Fingers must be kept out of a small toothed-belt drive on the side of a conveyor. Two pulleys, 44 mm over their flanges, stand 170.4 mm apart on a flat aluminium plate; the shaft ends rise 30 mm above it. Four M4 screw heads sit round the first shaft, their outer edges 32 mm from its axis. The plate has M4 threads on the line between the shafts, 45 and 90 mm from the first. The plate's edge comes as close as 40 mm to the first shaft's axis, so the guard can't spread further there. The belt's inner faces are 38 mm apart. Make it removable with one key, for a hall that is sprayed. Sixty a year.

At sixty a year a forming or moulding tool isn't worth it, so the guard is printed in PA12 powder, which is tough and needs no supports. That also lets the screw posts grow inside the shell.

It is a closed cap with 2.5 mm walls, open only toward the plate, and follows the belt's outline with 38 mm outside radius. Inside, 35.5 mm clears the screw heads by 3.5 mm, and the rim still lies wholly on the plate, so no gap is left for a finger. At 34 mm high it has 31.5 mm of room inside, 1.5 mm over the shaft ends.

Two 11 mm posts stand between the belt's strands, over the plate's threads, with 13.5 mm free to the belt on either side. Long M4 screws pass right through them, so tightening presses on the posts and not on the roof. The outer edge is rounded by 4 mm.

CAD program (CadQuery, mm):

```python
"""Belt guard."""

import cadquery as cq

CLEAR = {3: 3.4, 4: 4.5, 5: 5.5, 6: 6.6, 8: 9, 10: 11, 16: 17.5}  # ISO 273 medium
BELT_Z = 750
TRACK_X, TAKE_UP = (-540, 1336), 16
BLOCK_L = 52
ROLLER_X = (TRACK_X[0] - BLOCK_L, TRACK_X[1] + TAKE_UP + BLOCK_L)
GEARMOTOR_AT = (-461, 641)
BELT_GUARD_R, BELT_GUARD_H, BELT_GUARD_WALL, BELT_GUARD_POSTS = 38, 34, 2.5, (45, 90)


def drive_side(x, z):
    return cq.Vector(ROLLER_X[0] - x, z - BELT_Z, 0)


GEARMOTOR_XY = drive_side(*GEARMOTOR_AT)


def make_belt_guard():
    length = GEARMOTOR_XY.Length
    posts = cq.Workplane("XY").pushPoints([(x, 0) for x in BELT_GUARD_POSTS])
    return (
        cq.Workplane("XY")
        .center(length / 2, 0)
        .slot2D(length + 2 * BELT_GUARD_R, 2 * BELT_GUARD_R)
        .extrude(BELT_GUARD_H)
        .faces(">Z")
        .edges()
        .fillet(4)
        .faces("<Z")
        .shell(-BELT_GUARD_WALL)
        .union(posts.circle(11 / 2).extrude(BELT_GUARD_H - 1))
        .cut(posts.circle(CLEAR[4] / 2).extrude(BELT_GUARD_H))
    )


result = make_belt_guard()
```
